We need the cushion between a powered belt and the wearer's right hip. It bears about 11 N, half the machine's weight, and rubs a little at each step.

Positions are from the hip axis, x forward along the belt, y up. Behind the hip the belt fills y 40 to 118. Over the hip a lobe hangs to y -30 and reaches forward to x 45. Ahead of x -8 an open notch parts the lobe from a front band between y 73 and 118. Edging tape laps 3.5 mm inward along every edge. At the narrowest setting a back sleeve begins at x -144.

Three screw heads stand 0.5 mm out of the belt at (-30.8, -14.4), (-54.9, 55.7) and (-25.9, 46.4), and must not be felt. Expect sweat. 2,000 a year.

Three millimetres of foam with a thin mesh face covers the screw heads, which stand only 0.5 mm proud, and keeps the unit close to the body. The pad is stuck on after the belt is screwed in place; to reach the screws again it has to be peeled off.

The outline follows the belt's own shape, lobe and notch included, 5 mm inside its edges, which leaves 1.5 mm beside the edging tape and still covers the screws. Die-cut foam that is stuck on by hand strays by about 1 mm, so with a gap of only 0.1 mm its edge would in places ride up on the tape and could start to peel. At the back it stops just short of the sleeve, which would otherwise push it up when the belt is at its narrowest. In the front band it ends at x 15.

It measures about 179 x 138 mm, and is cut flat on a steel-rule die, as it bends easily round the hip.

The part in FreeCAD (millimetres):

```python
"""Hip pad right, bent as it lies on the belt.

The origin is on the hip axis, midway between the hips: x forward, y to the wearer's left, z up.
The flat outline is given from the right hip, along the belt and up, and is then laid round the waist.
"""

import math
import FreeCAD as App
import Part
from FreeCAD import Vector

HIP_Y = 125  # centre line to the body face of a housing, with the frame pushed together for packing
CORNER_X, CORNER_R = -60, 52  # the body face turns round the wearer's back
STIFFENER_T, BELT_T, PAD_T = 1.5, 2, 3
BINDING_B = 3.5  # tape that is folded over every cut edge, and laps both faces so far
BELT_Y, BELT_BACK_R = HIP_Y - STIFFENER_T, CORNER_R - STIFFENER_T
BELLY_X, BELLY_R = 20, 100
BELT_TOP, BELT_LOW, BACK_LOW = 118, 73, 40
LOBE = [(-82, BACK_LOW, 16), (-48, -18, 30), (-33, -30, 6), (28, -30, 6), (45, -8, 8), (41, 26, 30), (-8, 48, 14)]
NOTCH = (-8, BELT_LOW, 14)
SLEEVE_L = 136  # both halves run right through a sleeve on the rear case
QUARTER = math.pi / 2

FLANK, HALF_BACK = BELLY_X - CORNER_X, BELT_Y - BELT_BACK_R
# from the spine round the wearer's right: x, y, heading, and legs of (length, radius)
WAIST = (CORNER_X - BELT_BACK_R, 0, -90, [(HALF_BACK, 0), (BELT_BACK_R * QUARTER, BELT_BACK_R), (FLANK, 0), (BELLY_R * QUARTER, BELLY_R)])
SPINE_TO_HIP = HALF_BACK + BELT_BACK_R * QUARTER - CORNER_X


def run_to(track, legs=None):
    return sum(length for length, _ in track[3][:legs])


def directions(corners):
    """The directions before and after each corner of a closed outline."""
    points = [Vector(x, y, 0) for x, y, _ in corners]
    ways = [(b - a).normalize() for a, b in zip(points, points[1:] + points[:1])]
    return list(zip(ways[-1:] + ways[:-1], ways))


def outline(corners):
    """The flat edges through corners (x, y, radius)."""
    arcs = []
    for (x, y, radius), (before, after) in zip(corners, directions(corners)):
        corner, half = Vector(x, y, 0), before.getAngle(after) / 2
        reach = radius * math.tan(half)
        inward = (after - before).normalize()
        middle = corner + inward * (radius / math.cos(half) - radius)
        arcs.append((corner - before * reach, middle, corner + after * reach))
    edges = []
    for arc, following in zip(arcs, arcs[1:] + arcs[:1]):
        edges.append(Part.Arc(*arc).toShape())
        edges.append(Part.LineSegment(arc[2], following[0]).toShape())
    return edges


def spot(track, s, off=0.0):
    """The point s along a track and off outside it."""
    x, y, heading, legs = track
    way = math.radians(heading)
    for length, radius in legs:
        run = min(s, length)
        turn = run / radius if radius else 0
        chord = 2 * radius * math.sin(turn / 2) if radius else run
        x, y, way, s = x + chord * math.cos(way + turn / 2), y + chord * math.sin(way + turn / 2), way + turn, s - run
    return x + off * math.sin(way), y - off * math.cos(way)


def curtain(track, s0, s1, inner, outer, z0, z1):
    """An upright sheet along a track, between two distances from it."""
    joints = [run_to(track, k + 1) for k in range(len(track[3]))]
    knots = [s0, *(s for s in joints if s0 < s < s1), s1]
    edges = []
    for off, across, stops in ((outer, inner, knots), (inner, outer, knots[::-1])):
        for a, b in zip(stops, stops[1:]):
            start, middle, end = (Vector(*spot(track, s, off), z0) for s in (a, (a + b) / 2, b))
            if ((start + end) * 0.5 - middle).Length < 1e-6:
                edges.append(Part.LineSegment(start, end).toShape())
            else:
                edges.append(Part.Arc(start, middle, end).toShape())
        edges.append(Part.LineSegment(end, Vector(*spot(track, stops[-1], across), z0)).toShape())
    return Part.Face(Part.Wire(edges)).extrude(Vector(0, 0, z1 - z0))


def laid_along(track, corners, inner, outer):
    """A flat outline laid along a track and cut square out of a sheet."""
    flat = outline(corners)
    box = Part.makeCompound(flat).BoundBox
    sheet = curtain(track, box.XMin - 2, box.XMax + 2, inner, outer, box.YMin - 2, box.YMax + 2)
    sides = []
    for edge in flat:
        steps = 4 + int(edge.Length / 4)
        points = edge.discretize(Number=steps + 1)
        rails = []
        for off in (inner - 1, outer + 1):
            rail = Part.BSplineCurve()
            rail.interpolate(Points=[Vector(*spot(track, p.x, off), p.y) for p in points], Parameters=[float(k) for k in range(steps + 1)])
            rails.append(rail.toShape())
        sides.append(Part.makeRuledSurface(*rails))
    cutter = Part.makeCompound(sides)
    cutter.sewShape()
    pieces, _ = sheet.generalFuse([cutter])
    return min(pieces.Solids, key=lambda solid: solid.BoundBox.ZLength)


def inset(corners, by):
    """A closed anticlockwise outline that lies so far inside the given one."""
    moved = []
    for (x, y, radius), (before, after) in zip(corners, directions(corners)):
        mitre = (before + after) * (by / (1 + before.dot(after)))
        moved.append((x - mitre.y, y + mitre.x, radius - by * math.copysign(1, before.cross(after).z)))
    return moved


def on_hip(corners):
    return [(SPINE_TO_HIP + s, z, radius) for s, z, radius in corners]


PAD_SEAM = SLEEVE_L / 2 - SPINE_TO_HIP
PAD_EDGE = inset([(PAD_SEAM, BACK_LOW, 6), *LOBE, NOTCH, (20, BELT_LOW, 9), (20, BELT_TOP, 9), (PAD_SEAM, BELT_TOP, 6)], BINDING_B + 1.5)  # the pad is stuck on by hand, strays by about 1 mm, and must stay off the tape

result = laid_along(WAIST, on_hip(PAD_EDGE), -BELT_T - PAD_T, -BELT_T)
Part.show(result)
```
